Four of these stand on the flanks of a 7.7 kg drone, 240 a year, and a strap is looped over them to carry or tie down the aircraft; in the worst case two posts take all of it with a jolt of three times its weight, 113 N each, across the post. Each one goes through a 5.5 mm hole in a 1 mm plastic skin, and behind it, measured from the skin's outer face, come a 3 mm pad with a 4.3 mm bore that starts at 1.15 mm, a 0.8 mm washer and an M4 lock nut 5 mm high. It lives outdoors and must not snag clothing.

A small round part with a thread is a turning job. Aluminium 6061-T6 is light, and anodising keeps it from weathering.

Outside the skin comes a flange, 9 mm across and 2 mm thick, which covers the 5.5 mm hole and clamps the skin against the pad. The strap lies round a neck 4.5 mm thick and 7 mm long. A 7 mm head keeps it on, and its bevelled edge does not catch on clothing. The post stands out 12 mm in all.

If the strap pulls right under the head, 113 N at 7 mm bends the neck with 791 N mm. Over a section modulus of 8.9 mm³ that is 89 MPa, about a third of the alloy's yield strength. With the nut tight, the flange levers on the thread with at most 113 × 9 / 4 = 254 N, over one of its flats, or 29 MPa, which the thread bears easily.

The M4 thread is 11 mm long: skin, pad, washer and nut take 9.95 mm, so it comes through the nut by 1 mm.

A post that is round all over has nothing to hold it by, and turns with the lock nut before the nut is tight. So the flange has two opposite flats, 8 mm across, for a spanner that passes over the 7 mm head. They still cover the 5.5 mm hole by 1.25 mm a side.

CAD program (build123d, mm):

```python
"""Strap post."""

from build123d import *

POST_D, POST_NECK, POST_OUT, POST_THREAD = 9, 4.5, 12, 11
POST_FLATS = 8                      # across the flange's two flats, for a spanner

with BuildPart() as post:
    with BuildSketch(Plane.XZ):
        r, neck = POST_D / 2, POST_NECK / 2
        Polygon((0, -POST_THREAD), (1.5, -POST_THREAD), (2, 0.5 - POST_THREAD), (2, 0), (r, 0), (r, 2), (neck, 2), (neck, POST_OUT - 3),
                (r - 1, POST_OUT - 3), (r - 1, POST_OUT - 1), (r - 2, POST_OUT), (0, POST_OUT), align=None)
    revolve()
    Box(POST_FLATS, 2 * POST_D, 4 * POST_OUT, mode=Mode.INTERSECT)  # only the flange is wide enough to be cut

result = post.part
```
